A rack cabinet needs the main panel of its front door, 3,000 a year, to fill an opening 600 mm wide and 1,873.5 mm high. Taking the middle of the panel's front face as datum, the door turns on upright 6 mm pins at top and bottom, 289.5 mm to the right and 10 mm behind. Their bushes stand 2 mm into the opening at each end, and the cabinet's posts begin 23 mm behind the face. A lock handle passes through an opening 26.4 × 175.5 mm, centred 256.5 mm to the left, and covers 33 × 184 mm round it. The panel passes 280 l/s of cooling air with at least 60% of its perforated field open, yet keeps out a 12 mm finger. It may weigh 7.5 kg, and someone may press 300 N down on its free edge when it is open.

The weight limit settles the sheet: in 1.2 mm DC01 the panel comes to about 6.6 kg, while 1.5 mm would give 8.2. Folding all four edges 19 mm deep stiffens the thin face and leaves 4 mm to the posts. The end flanges reach to within 0.3 mm of the sides, so the corners can be welded, and each has a 6.4 mm hole for its pin. At 1,868 mm high the leaf rests on the lower bush and clears the upper one by 1.5 mm.

The field has 66 staggered columns of 160 hexagons, 6.6 mm wide and 8.8 mm high, which leave 68% open. It ends about 16 mm short of the handle. Webs of at least 1.3 mm exceed the sheet thickness, so a cluster punch can make the 10,560 holes before folding. Steel also lets stiffeners be welded on before the powder coat.

CAD program (CadQuery, mm):

```python
"""Leaf."""

import cadquery as cq

BEND_R = 2  # inside radius, or the thickness if that is more
UP = (True, True, False)
DOOR_W, DOOR_H, DOOR_D, DOOR_T = 595, 1868, 19, 1.2
CORNER_GAP = 0.3
COLUMNS, ROWS, COLUMN_PITCH, ROW_PITCH = 66, 160, 6.8, 10.1
HEX_W, HEX_FLAT, HEX_H = 6.6, 4, 8.8  # across corners, top flat, across flats
HEXAGON = [(HEX_W / 2, 0), (HEX_FLAT / 2, HEX_H / 2), (-HEX_FLAT / 2, HEX_H / 2),
           (-HEX_W / 2, 0), (-HEX_FLAT / 2, -HEX_H / 2), (HEX_FLAT / 2, -HEX_H / 2)]
RUN = 8  # holes in one repeat of a column
PIN_X = DOOR_W / 2 - 8
PIN_DEEP = 10
PIN_HOLE = 6.4
HANDLE_X = 41 - DOOR_W / 2
CUTOUT_W = 26.4
CUTOUT_L = 175.5


def bend_r(t):
    return max(BEND_R, t)


def bend(t):
    """How far a square bend reaches in from the outer faces."""
    return bend_r(t) + t


def channel(plane, width, depth, t, length):
    x, inner, outer = width / 2, bend_r(t), bend(t)
    return (
        cq.Workplane(plane)
        .moveTo(-x, -depth)
        .lineTo(-x, -outer)
        .tangentArcPoint((outer, outer))
        .lineTo(x - outer, 0)
        .tangentArcPoint((outer, -outer))
        .lineTo(x, -depth)
        .lineTo(x - t, -depth)
        .lineTo(x - t, -outer)
        .tangentArcPoint((-inner, inner))
        .lineTo(outer - x, -t)
        .tangentArcPoint((-inner, -inner))
        .lineTo(t - x, -depth)
        .close()
        .extrude(length / 2, both=True)
    )


def door_tray():
    """Its four corners are TIG welded and dressed."""
    reach = bend(DOOR_T)
    reliefs = (  # corner reliefs
        cq.Workplane(origin=(0, 0, -reach))
        .rarray(1, DOOR_H, 1, 2)
        .box(DOOR_W, 2 * reach, reach, centered=UP)
    )
    flanges = (  # the end flanges reach to the sides
        cq.Workplane(origin=(0, 0, -DOOR_D))
        .rarray(1, DOOR_H - DOOR_T, 1, 2)
        .box(DOOR_W - 2 * (DOOR_T + CORNER_GAP), DOOR_T, DOOR_D - reach, centered=UP)
    )
    pin_holes = (
        cq.Workplane("XZ", origin=(PIN_X, 0, -PIN_DEEP))
        .circle(PIN_HOLE / 2)
        .extrude(DOOR_H, both=True)
    )
    return (
        channel("XZ", DOOR_W, DOOR_D, DOOR_T, DOOR_H)
        .cut(reliefs)
        .union(channel("YZ", DOOR_H, DOOR_D, DOOR_T, DOOR_W - 2 * reach))
        .union(flanges)
        .cut(pin_holes)
    )


def leaf_frame():
    cutout = cq.Workplane(origin=(HANDLE_X, 0, -DOOR_T)).box(CUTOUT_W, CUTOUT_L, DOOR_T, centered=UP)
    return door_tray().cut(cutout)


def perforated(frame):
    """The field of holes in a door, patterned from a short run of one column."""
    columns = [((i - (COLUMNS - 1) / 2) * COLUMN_PITCH, (i % 2 - 0.5) * ROW_PITCH / 2) for i in range(COLUMNS)]
    field = (
        cq.Workplane(origin=(0, 0, -DOOR_T))
        .pushPoints(columns)
        .box(COLUMN_PITCH, ROWS * ROW_PITCH, DOOR_T, centered=UP, combine=False)
    )
    border = frame.cut(field)

    hexagon = cq.Wire.makePolygon([cq.Vector(x, y, 0) for x, y in HEXAGON], close=True)
    holes = [hexagon.moved(cq.Location((0, (i - (RUN - 1) / 2) * ROW_PITCH, 0))) for i in range(RUN)]
    outline = cq.Workplane().rect(COLUMN_PITCH, RUN * ROW_PITCH).val()
    run = cq.Solid.extrudeLinear(outline, holes, cq.Vector(0, 0, -DOOR_T))

    repeats = ROWS // RUN
    steps = [(i - (repeats - 1) / 2) * RUN * ROW_PITCH for i in range(repeats)]
    runs = [run.moved(cq.Location((x, y + step, 0))) for x, y in columns for step in steps]
    return border.union(cq.Workplane().newObject(runs), clean=False, glue=True)


result = perforated(leaf_frame())
```
